Both drive wheels and the front caster of a warehouse robot hang on this part, which swings 3° each way on a 16 mm cross pin, 165 mm ahead of the wheel axis and 60 mm above the floor, in two frame cheeks that fill 19.2 to 39.2 mm from the centre plane. At axle height, 100 mm, each gearbox seats 120 mm from that plane and each bearing housing 136 mm, on four M8 screws in a 56 mm square round a 48 mm pilot; 74 mm motors point forward, 82 mm off centre; the caster's M16 stem seats 104 mm up, 295 mm ahead; and a link with plates 42.4 mm apart joins it 90 mm behind the axle, 60 mm up, on 22 mm bushes. Wheels bring 1,700 N each, the caster 3,430 N and the link 2,200 N, over five years of starts and stops, between a pan 22 mm and a deck 147 mm up, relieved to 150 mm above the gearboxes, with a floor camera looking down through the middle; yearly need 3,000.

Seats face three ways and the load paths cross, which suits one casting: A356 in sand, heat treated to T6, then milled from above and from each side.

Two cheeks, 16 mm thick, take gearbox and bearing housing on opposite faces, so the same four screws clamp both. A spine runs forward to the caster. At the pin it is 32 mm wide and stands between the frame's cheeks, with an ear outside each of them, so the pin is held on both sides of each cheek.

The beam from cheeks to pin is 19 mm thick where it passes under the motors. Between them it thickens to 28 mm, where spine and ears leave it, and still clears the motors by 3 mm. I estimate 107 MPa there at worst, against a yield of 165; this is to be tested. A tapered opening, about 80 mm square, leaves the camera its view. The lug for the link is 36 mm wide, which leaves room for the bushes' flanges.

The model, in FreeCAD:

```python
"""Rocker."""

import math

import FreeCAD as App
import Part
from FreeCAD import Vector

NOSE = 406
HALF_W = 276
CAST_DRAFT = 1.5
WHEEL_R = 100
GEARBOX = 76
GEARBOX_PILOT = 48
GEARBOX_BOLT = 28
PIVOT_X = 165
PIVOT_Z = 60
PIVOT_D = 16
LINK_X = -90
LINK_EYE = 18
ROCKER_Z, ROCKER_FLOOR, ROCKER_BEAM, ROCKER_BACK = 40, 10, 19, LINK_X - LINK_EYE
NECK_T, NECK_FROM, NECK_TO, NECK_FLANK = 28, 56, 84, (58, 67)  # the beam thickens toward spine and ears; its slope in X, and those in Y under the motors
CHEEK_IN, CHEEK_OUT = 120, 136
BUSH_D = 22
BUSH_FLANGE = 3
BUSH_PLAY = 0.2
BUSH_GAP = BUSH_FLANGE + BUSH_PLAY
SPINE, KEEL_T, CLEVIS_OUT, CLEVIS_X = 16, 20, 55, 128  # across the front pin: spine, bush, cheek of the keel, bush, ear
LUG_IN = SPINE + BUSH_GAP
LUG_OUT = LUG_IN + KEEL_T
CLEVIS_IN = LUG_OUT + BUSH_GAP
CASTER_X = 295
CASTER_H = 104
CASTER_GRIP = 14
SPINE_HALF, SPINE_SADDLE = 13, (197, 85)  # X and Z of the saddles that hold the encoder cables on the rocker
STOCK = 2
CUTTER = 20
FORK_CUTTER = 12
DECK = 156
CLEARANCE = {3: 3.4, 4: 4.5, 5: 5.5, 6: 6.6, 8: 9, 10: 11}  # ISO 273, medium
SIDES = (1, -1)


def both(*points):
    """Each point on the left and on the right."""
    return [(x, side * y) for x, y in points for side in SIDES]


def four(*points):
    """Each point in all four quarters."""
    return [(end * x, y) for end in SIDES for x, y in both(*points)]


def outline(corners, radius=0):
    """The corners of a polygon, anticlockwise, each with the same radius."""
    area = sum(a[0] * b[1] - a[1] * b[0] for a, b in zip(corners, corners[1:] + corners[:1]))
    return [(x, y, radius) for x, y in (corners if area > 0 else corners[::-1])]


def contour(corners, inset=0):
    """A closed wire round a polygon, anticlockwise, with a radius of its own at each corner."""
    points = [Vector(x, y, 0) for x, y, radius in corners]
    bends = []
    for i, point in enumerate(points):
        radius = corners[i][2]
        before = (point - points[i - 1]).normalize()
        after = (points((i + 1) % len(points)) if callable(points) else points[(i + 1) % len(points)]) - point
        after.normalize()
        turn = before.x * after.y - before.y * after.x
        bend = 1 + before.dot(after)
        inward = Vector(-before.y - after.y, before.x + after.x, 0) * (1 / bend)
        corner = point + inward * inset
        if not radius:
            bends.append((corner, None, corner))
            continue
        sign = 1 if turn > 0 else -1
        radius -= sign * inset
        reach = radius * abs(turn) / bend
        centre = corner + inward * (sign * radius)
        middle = centre + (corner - centre).normalize() * radius
        bends.append((corner - before * reach, middle, corner + after * reach))
    edges = []
    for (start, middle, end), following in zip(bends, bends[1:] + bends[:1]):
        if middle is not None:
            edges.append(Part.Arc(start, middle, end).toShape())
        edges.append(Part.LineSegment(end, following[0]).toShape())
    return Part.Wire(edges)


def oblong(x0, x1, y0, y1, radius=0):
    return outline([(x0, y0), (x1, y0), (x1, y1), (x0, y1)], radius)


def symmetric(half):
    """The corners of a whole outline from those left of the X axis."""
    return half + [(x, -y) for x, y in reversed(half)]


def drafted(corners, z0, z1, draft=CAST_DRAFT):
    """A prism that narrows from the outline at z0 toward z1."""
    inset = abs(z1 - z0) * math.tan(math.radians(draft))
    wide = contour(corners).translated(Vector(0, 0, z0))
    narrow = contour(corners, inset).translated(Vector(0, 0, z1))
    return Part.makeLoft([wide, narrow], True, True)


def bores(points, diameter, z0, z1):
    """Upright cylinders to cut from a piece."""
    return [Part.makeCylinder(diameter / 2, abs(z1 - z0), Vector(x, y, min(z0, z1))) for x, y in points]


GEARBOX_HOLES = four((GEARBOX_BOLT, GEARBOX_BOLT))
ROCKER_TOOLING = both((95, 40), (-18, 62))  # it is screwed to the mill's fixture here


def across(corners, y0, y1):
    """An outline in X and Z, drawn out from y0 to y1."""
    face = Part.Face(contour(corners)).rotated(Vector(0, 0, 0), Vector(1, 0, 0), 90)
    return face.translated(Vector(0, y0, 0)).extrude(Vector(0, y1 - y0, 0))


def cross_bore(x, z, diameter, y0, y1):
    """A cylinder along Y."""
    return Part.makeCylinder(diameter / 2, abs(y1 - y0), Vector(x, min(y0, y1), z), Vector(0, 1, 0))


def rocker_beam(front):
    """From the cheeks to the pin. Its thick neck bears the roll when the robot's load stands off centre."""
    top, neck = ROCKER_Z + ROCKER_BEAM, ROCKER_Z + NECK_T
    beam = drafted(outline(symmetric([(front, CLEVIS_OUT), (146, CLEVIS_OUT), (50, CHEEK_OUT - 2), (10, CHEEK_OUT - 2)]), 6), ROCKER_Z, neck)
    beam = beam.cut(across(outline([(0, top), (NECK_FROM, top), (NECK_TO, neck), (0, neck)]), -HALF_W, HALF_W))
    for side in SIDES:
        flank = [(HALF_W, top), (HALF_W, neck), (NECK_FLANK[0], neck), (NECK_FLANK[1], top), (HALF_W, top)]
        face = Part.Face(Part.makePolygon([Vector(0, side * y, z) for y, z in flank]))
        beam = beam.cut(face.extrude(Vector(front, 0, 0)))
    return beam


def rocker_casting():
    floor, half, pad = ROCKER_Z + ROCKER_FLOOR, GEARBOX / 2, CASTER_H + CASTER_GRIP
    knee, tip, front = CASTER_X - 80, CASTER_X + 34, PIVOT_X + 18
    cheek = outline([(-70, 0), (-62, 104), (-half, WHEEL_R + half), (half + 2, WHEEL_R + half), (52, 88), (54, 0)], 6)
    spine = outline([(96, ROCKER_Z), (100, 61), (PIVOT_X, 112), (knee, 132), (tip, pad - 2), (tip, CASTER_H + 1), (knee + 40, CASTER_H + 1), (knee, 82),
                     (knee, ROCKER_Z)])
    ear = [(100, ROCKER_Z, 0), (front + 2, ROCKER_Z, 0), (front, PIVOT_Z + 15, 12), (PIVOT_X - 4, PIVOT_Z + 15, 8),
           (PIVOT_X - 11, ROCKER_Z + NECK_T, 6), (102, ROCKER_Z + NECK_T, 0)]
    # Left half: the cheek for gearbox and bearing housing, and the ear for the pin
    left = [drafted(oblong(-64, 60, CHEEK_IN - 3.5, CHEEK_OUT + 3.5, 3), ROCKER_Z, DECK, 1).common(across(cheek, 0, HALF_W)),
            drafted(oblong(90, knee, CLEVIS_IN - 3, CLEVIS_OUT + 3), ROCKER_Z, DECK, 1).common(across(ear, 0, HALF_W))]
    right = [piece.mirror(Vector(0, 0, 0), Vector(0, 1, 0)) for piece in left]
    body = drafted(oblong(-63, 30, -CHEEK_OUT, CHEEK_OUT, 8), ROCKER_Z, floor)
    pieces = left + right + [
        drafted(oblong(-68, -56, -CHEEK_OUT + 1, CHEEK_OUT - 1, 3), ROCKER_Z, WHEEL_R, 1),
        rocker_beam(front - 1),
        # Spine from the pin to the front caster, and the lug for the link
        drafted(oblong(90, tip - 14, -SPINE_HALF, SPINE_HALF, 3), ROCKER_Z, DECK, 1).common(across(spine, -HALF_W, HALF_W)),
        drafted(oblong(PIVOT_X - 20, PIVOT_X + 20, -SPINE - 3, SPINE + 3, 3), ROCKER_Z, PIVOT_Z + 18),
        drafted(oblong(knee + 30, tip, -34, 34, 16), CASTER_H - STOCK, pad + STOCK),
        drafted(oblong(ROCKER_BACK - 3, -60, -LINK_EYE - 3, LINK_EYE + 3, 3), ROCKER_Z, PIVOT_Z + LINK_EYE - 1),
    ]
    body = body.multiFuse(pieces).removeSplitter()
    return body.cut(drafted(oblong(-40, 40, -40, 40, 20), ROCKER_Z + ROCKER_BEAM + 1, ROCKER_Z - 1, 2))


def rocker_slots():
    """What is milled from above on the left side: from and to in X and in Y, the floor, and the cutter."""
    return [(-GEARBOX / 2 - 4 - CUTTER / 2, 80, CHEEK_IN - CUTTER, CHEEK_IN, ROCKER_Z + ROCKER_BEAM + 1, CUTTER),
            (CLEVIS_X, PIVOT_X + 42, SPINE, CLEVIS_IN, ROCKER_Z - 0.3, CUTTER),
            (PIVOT_X - 24, PIVOT_X + 42, CLEVIS_OUT, CLEVIS_OUT + CUTTER, ROCKER_Z - 0.3, CUTTER),
            (ROCKER_BACK - 16, LINK_X + 21.5, LINK_EYE, LINK_EYE + FORK_CUTTER, ROCKER_Z - 0.3, FORK_CUTTER)]


def spine_saddle_bores():
    """Square to the drafted flanks of the spine."""
    x, z = SPINE_SADDLE
    sine, cosine = math.sin(math.radians(1)), math.cos(math.radians(1))
    plugs = []
    for side in SIDES:
        up, out = Vector(0, -side * sine, cosine), Vector(0, side * cosine, sine)
        place = Vector(x, side * SPINE_HALF, ROCKER_Z) + up * (z - ROCKER_Z)
        plugs.append(Part.makeCylinder(2, 9, place - out * 8, out))
    return plugs


seat, pad = GEARBOX / 2 + 4, CASTER_H + CASTER_GRIP
cuts = []
for side in SIDES:
    for x0, x1, y0, y1, floor, cutter in rocker_slots():
        slot = Part.Face(contour(oblong(x0, x1, side * y0, side * y1, cutter / 2 - 0.001)))
        cuts.append(slot.translated(Vector(0, 0, floor)).extrude(Vector(0, 0, DECK)))
    cuts.append(across(oblong(-seat, seat + 25, WHEEL_R - seat, DECK + CUTTER, CUTTER / 2), side * CHEEK_OUT, side * (CHEEK_OUT + 6)))
    holes = [(0, WHEEL_R, GEARBOX_PILOT), *[(x, WHEEL_R + z, CLEARANCE[8]) for x, z in GEARBOX_HOLES]]
    cuts += [cross_bore(x, z, size, side * (CHEEK_IN - 1), side * HALF_W) for x, z, size in holes]
cuts += [cross_bore(x, PIVOT_Z, size, -CHEEK_IN / 2, CHEEK_IN / 2) for x, size in ((PIVOT_X, PIVOT_D), (LINK_X, BUSH_D))]
cuts += bores(ROCKER_TOOLING, CLEARANCE[6], ROCKER_Z, ROCKER_Z + NECK_T)
cuts += bores([(CASTER_X, 0)], 38, pad, DECK)
cuts.append(across(oblong(CASTER_X - 42, NOSE, CASTER_H - CUTTER, CASTER_H, CUTTER / 2 - 0.001), -40, 40))
cuts.append(Part.makeBox(20, 2 * HALF_W, DECK, Vector(ROCKER_BACK - 20, -HALF_W, 0)))
cuts += bores([(CASTER_X, 0)], 16.5, CASTER_H - 1, DECK)
cuts += spine_saddle_bores()

rocker = rocker_casting()
for tool in cuts:
    rocker = rocker.cut(tool)

result = rocker.removeSplitter()
Part.show(result)
```
